- Hangs a spray hose under the inner arm of a drone, so that it can't swing or rub.
- Arm: square aluminium extrusion, 30 mm across with 12 mm corner radii; the extruder allows 0.25 mm of scatter.
- Hose: 8 mm outside, soft polyurethane, parallel to the arm, with its axis 26 mm below the arm's axis.
- It mustn't creep along the arm under vibration, and mustn't throttle the hose.
- Slid on from the arm's end at assembly; a dealer should be able to loosen it with hand tools.
- Load: the hose's own weight and light tugs.
- Spray mist, sun, cold mornings.
- 4,000 a year.

Two things need gripping and one fastener should do it. The clip is two rings joined by a waist, with a 2 mm slit from one ring's centre to the other's. An M3 bolt across the waist draws both shut.

The large ring follows the 30 mm rounded square, so the clip can't turn and let the hose swing. The slit takes up the extrusion's scatter. The small ring is 8 mm and closes only as far as the slit allows, so the hose stays open.

Unfilled PA6 bends as the slit closes; a glass-filled grade would be stiffer and more likely to crack. The bands are 1.8 mm thick and 8 mm wide. The bolt stands 19.5 mm from the arm's axis, between arm and hose, with 0.93 mm of material left beside the slit to the hose's bore.

All side surfaces lean 0.6 degrees from the middle, so it moulds in two halves without slides. The bolt hole is drilled.

CAD program (CadQuery, mm):

```python
"""Stub hose clip. The stub is the inner arm; its axis is z, and x points down to the hose."""

import cadquery as cq

FINE_DRAFT = 0.6
M3_CLEAR = 3.4
STUB = 30
STUB_CORNER = 12
HOSE_D = 8
HOSE_DROP = 26
BAND_T, BAND_W, BAND_BOLT = 1.8, 8, 4.5
COLLAR_SLIT = 2
COLLAR_EAR = 5


def rounded(width, height, corner):
    sketch = cq.Sketch().rect(width, height).vertices().fillet(corner)
    return cq.Workplane("XY").placeSketch(sketch)


def drafted(profile, draft):
    """Extrudes a profile to the band's width, drafted both ways from its middle."""
    return profile.extrude(BAND_W / 2, taper=draft).mirror("XY", union=True)


def eye_clip(size, eye, reach, corner):
    """Two rings along z, for a tube and for what it carries, which one bolt through their waist draws shut."""

    def rings(wall, draft):
        tube = drafted(rounded(size + 2 * wall, size + 2 * wall, corner + wall), draft)
        carried = drafted(cq.Workplane("XY").moveTo(reach, 0).circle(eye / 2 + wall), draft)
        return tube, carried

    def waist(width, draft):
        return drafted(cq.Workplane("XY").moveTo(reach / 2, 0).rect(reach, width), draft)

    tube, carried = rings(BAND_T, FINE_DRAFT)
    tube_bore, carried_bore = rings(0, -FINE_DRAFT)
    return (
        tube.union(carried)
        .union(waist(2 * COLLAR_EAR, FINE_DRAFT))
        .cut(tube_bore)
        .cut(carried_bore)
        .cut(waist(COLLAR_SLIT, -FINE_DRAFT))
    )


STUB_BAND = (STUB, HOSE_D, HOSE_DROP, STUB_CORNER)


def drilled_clip(size, *others):
    bolt = (
        cq.Workplane("XZ")
        .moveTo(size / 2 + BAND_BOLT, 0)
        .circle(M3_CLEAR / 2)
        .extrude(COLLAR_EAR + 1, both=True)
    )
    return eye_clip(size, *others).cut(bolt)


result = drilled_clip(*STUB_BAND)
```
